- Carries the wrist motor inside a robot's forearm and lets the fitter tension its belt.
- Datum: the motor's axis; x points along the belt.
- Motor: 40 square, 0.5 kg. Pilot 30 mm across and 2.5 high; two M4 clearance holes on a 46 circle at 45° to x. Its screws can only be turned from the motor's side.
- Forearm: two lugs with flat faces level with the motor's mounting face, 25 or more above and below the axis. Each has two M3 threads, at 7 to either side and 30 from the axis.
- Belt pull: about 60 N along x, 14.5 in front of the mounting face.
- Travel along x: at least 1.5 mm either way.
- The opening is 78 high.
- Closed in, dry; 300 a year.

Since the motor's screws turn only from its own side, the plate in front has to hold the threads. That sets its thickness: 4 mm gives an M4 nearly six turns, and it also takes in the 2.5 mm pilot.

The outline is 44 x 70 with rounded corners. It is just wider than the motor and tall enough to reach the lugs, with 4 to spare above and below in the opening.

Four slots for M3 screws run along x with 4 mm of travel, so the motor moves 2 mm either way. The screws are tightened once the belt is taut. Their friction, roughly 4 x 330 N, is far above the 60 N pull.

The pilot's hole is 30.2, which centres the motor on the plate. Everything is flat, so one laser cut makes the blank from S235. Two threads are tapped in a jig, and the plate is tumbled and zinc plated.

CAD program (CadQuery, mm):

```python
"""Small motor plate."""

import cadquery as cq

CLEAR = {2: 2.4, 2.5: 2.9, 3: 3.4, 4: 4.5, 5: 5.5, 6: 6.6, 8: 9, 10: 11}  # ISO 273 medium

# the wrist motor
PILOT = 30
PCD = 46
SCREW_SIZE = 4
SCREWS = 2

MOTOR_TRAVEL = 4
WIDTH, LENGTH, CORNER = 44, 70, 6
THICK = 4
SLOTS = [(7, 30), (-7, 30), (-7, -30), (7, -30)]
SLOT_SIZE = 3

plate = (
    cq.Workplane("XY")
    .box(WIDTH, LENGTH, THICK, centered=(True, True, False))
    .edges("|Z")
    .fillet(CORNER)
    .faces(">Z")
    .workplane(origin=(0, 0, 0))
    .hole(PILOT + 0.2)
    .pushPoints(SLOTS)
    .slot2D(MOTOR_TRAVEL + CLEAR[SLOT_SIZE], CLEAR[SLOT_SIZE])
    .cutThruAll()
    .faces(">Z")
    .workplane(origin=(0, 0, 0))
    .polarArray(PCD / 2, 45, 360, SCREWS)
    .hole(SCREW_SIZE)
)

result = plate
```
